Purpose: to let a body bolt be tightened hard through a rubber mounting ring without crushing the rubber.

Requirements:
- The rubber ring is 11.5 mm thick, 37 mm across its faces, with a 17.2 mm bore that should be stretched by a little under 1 mm.
- When tight, the ring is to be squeezed by 1.2 mm and no further.
- An M8 bolt with a wide washer passes through. It may sit up to 3 mm off centre, because the holes in the van body vary.
- Bolt clamp 8 kN, carried metal to metal.
- One end needs a broad face against the rubber; the wide washer covers the other end.
- The part is pushed in by hand and must not cut the rubber.
- Exposed to water and road salt.
- 50,000 a year.

The bolt's wander fixes the bore. An M8 bolt that may sit 3 mm off centre needs 14 mm; 15 mm leaves a little over. A 1.5 mm wall brings the outside to 18 mm, which stretches the rubber by 0.8 mm.

Below the flange the sleeve is 10.3 mm long, against 11.5 mm of rubber. The bolt therefore squeezes the ring by 1.2 mm before the washer meets steel. The end has a 0.4 mm radius so that it slides in without cutting, which leaves 56 mm² of flat rim. At 8 kN that is 144 MPa with the bolt central. With the bolt 3 mm off centre, the near side of the rim carries about 258 MPa, still acceptable for cold-worked C10C, which yields at 300 MPa or more.

The flange is 28 mm across and 1.5 mm thick, and spreads the clamp over the rubber. Cold heading forms flange and barrel without cutting a bar down from 28 mm. Tumbling removes the burrs, and 8 µm of zinc protects the steel.

CAD program (OpenSCAD, mm):

```openscad
// Left sleeve.

$fn = 96;

EYE_WEB = 3.5;
GROMMET_LIP = 4;
GROMMET_SQUEEZE = 1.2;
SLEEVE_WALL = 1.5;
SLEEVE_BORE = 15;
SLEEVE_FLANGE = 28;

EDGE_FILLET = 0.4;
MOUTH_FILLET = 1;
eps = 0.01;

// The sleeve takes an M8 body bolt with a wide washer, and ends short so that the bolt squeezes the grommet.
module sleeve(bore, flange) {
    bore_r = bore / 2;
    face = EYE_WEB / 2 + GROMMET_LIP;
    bottom = GROMMET_SQUEEZE - face;
    top = face + SLEEVE_WALL;

    rotate_extrude()
        difference() {
            // outer edges, both convex and concave
            offset(r = EDGE_FILLET)
                offset(r = -2 * EDGE_FILLET)
                    offset(delta = EDGE_FILLET)
                        polygon([
                            [0, bottom],
                            [bore_r + SLEEVE_WALL, bottom],
                            [bore_r + SLEEVE_WALL, face],
                            [flange / 2, face],
                            [flange / 2, top],
                            [0, top]
                        ]);

            translate([-eps, bottom - eps])
                square([bore_r + eps, top - bottom + 2 * eps]);

            // the mouth of the bore
            difference() {
                translate([bore_r - eps, top - MOUTH_FILLET])
                    square(MOUTH_FILLET + eps);
                translate([bore_r + MOUTH_FILLET, top - MOUTH_FILLET])
                    circle(r = MOUTH_FILLET);
            }
        }
}

sleeve(SLEEVE_BORE, SLEEVE_FLANGE);
```
